All connections of a robot's pedestal pass through this removable wall. Positions are across from the middle, then height above the floor.
- Pedestal: recess 118 wide, from 21 to 232 high, 5 mm deep. M4 threads at ±52.5; heights 30.5, 94.5, 158.5 and 222.5. The window behind is 92 wide, from 34 to 219.
- Size 10B connector: cut-out 35 by 64, four M4 screws on 32 by 83. Its lower two screws also hold a harness bracket inside, which has its own nuts at (±16, 44.5). The connector carries 200 V. The bracket is zinc-plated and earthed, and lies on the panel 80 wide, up to 53 high.
- Conduit elbow, mouth up: flange 48 by 90, opening 35 by 48, M4 threads on 32 by 66, screwed from inside. The flange starts 7 below the lower threads, the opening 11 above them.
- Two M14 and one M12 air unions, with nuts 17 and 15 across flats.
- One size A D-sub, 29 by 11.5, with jack posts 33.3 apart.
- Loads: plugging by hand. 500 a year.

A flat plate with many openings suits the laser: every cut is made in one pass, and a changed fitting costs no tool. I use 2.66 mm DC01 steel, painted. It also holds press-in nuts, which a plastic panel wouldn't. Painted all over, though, the plate would have no sure earth, and a chafed 200 V core could make it live. So its inside is masked before painting and stays bare where the earthed bracket lies: 84 wide, from 36 to 54 high. That is 2 mm more than the bracket on each side and 1 mm more above, and the connector's lower two screws clamp metal to metal there. A thin coat of contact grease, put on before the bracket, keeps the bare steel from rusting.

The plate is 116 by 209, which leaves 1 mm all round, and it lies below the pedestal's rear face. The bracket's nuts fix the connector's middle at 86. Its lower screws get Ø4.5 holes; the upper two get Ø5.4 holes for press-in nuts, as no hand reaches behind them once the panel is on.

The elbow goes above the connector, on the middle line, so its conduit rises clear. Air unions and D-sub stand 35 to each side. There the 17 mm nuts, 9.8 to a corner, end at 44.8, just inside the window's 46. The D-sub stands upright, with 11.7 mm of metal between its cut-out and the elbow's.

CAD program (build123d, mm):

```python
"""Rear panel."""

from build123d import *

CLEAR = {3: 3.4, 4: 4.5, 5: 5.5, 6: 6.6, 8: 9}
PANEL_T = 2.66
PANEL_W = 116
PANEL_LOW = 22
PANEL_HIGH = 231
PANEL_R = 6
PANEL_SCREWS = [(u, 30.5 + 64 * k) for u in (-52.5, 52.5) for k in range(4)]
PLUG_Z = 86
PLUG_CUTOUT = (35, 64)  # heavy-duty connector, size 10B
PLUG_SCREWS = [(u, PLUG_Z + v) for v in (-41.5, 41.5) for u in (-16, 16)]
ELBOW_BORE = 35
ELBOW_OPENING, ELBOW_SCREWS = (158, 206), [(u, v) for v in (147, 213) for u in (-16, 16)]
REAR_AIR_6 = [(-35, 153.5), (35, 153.5)]
REAR_AIR_4 = (-35, 206)
REAR_DSUB = (35, 194)
DSUB_CUTOUT = (29, 11.5)
DSUB_PITCH = 33.3
CLINCH_HOLE = 5.4


def outline(corners):
    """A flat outline from (x, y) corners; a third number rounds that corner."""
    face = Face(Wire.make_polygon([(*c[:2], 0) for c in corners]))
    for c in corners:
        if len(c) > 2:
            face = face.fillet_2d(c[2], [face.vertices().sort_by_distance((*c[:2], 0))[0]])
    return face if face.normal_at().Z > 0 else -face


def oblong(x0, x1, y0, y1, r):
    return outline([(x0, y0, r), (x1, y0, r), (x1, y1, r), (x0, y1, r)])


def panel_outline():
    return oblong(-PANEL_W / 2, PANEL_W / 2, PANEL_LOW, PANEL_HIGH, PANEL_R)


def holed_sketch(face, windows, rounds):
    """A sheet's outline less its windows and its round holes, given as (points, diameter)."""
    return Face(face.outer_wire(),
                [w.outer_wire() for w in windows] + [Wire.make_circle(d / 2, Plane((*p, 0))) for points, d in rounds for p in points])


def dsub_cutout(at):
    """For the rear shell, with a notch for a jack post at each end."""
    with BuildSketch() as window, Locations(at):
        RectangleRounded(*DSUB_CUTOUT[::-1], 2)
        SlotCenterToCenter(DSUB_PITCH, 3.2, rotation=90)
    return window.face()


def rear_panel_blank():
    w, h = PLUG_CUTOUT
    windows = [oblong(-w / 2, w / 2, PLUG_Z - h / 2, PLUG_Z + h / 2, 2), oblong(-ELBOW_BORE / 2, ELBOW_BORE / 2, *ELBOW_OPENING, 12),
               dsub_cutout(REAR_DSUB)]
    return holed_sketch(panel_outline(), windows,
                        [(PANEL_SCREWS + ELBOW_SCREWS + PLUG_SCREWS[:2], CLEAR[4]), (PLUG_SCREWS[2:], CLINCH_HOLE), (REAR_AIR_6, 14.3),
                         ([REAR_AIR_4], 12.3)])


# Masked before painting: the inside, z = 0, stays bare for the earthed bracket, 84 wide about the middle and from 36 to 54 high
blank = rear_panel_blank()
with BuildPart() as panel:
    extrude(blank, PANEL_T)

result = panel.part
```
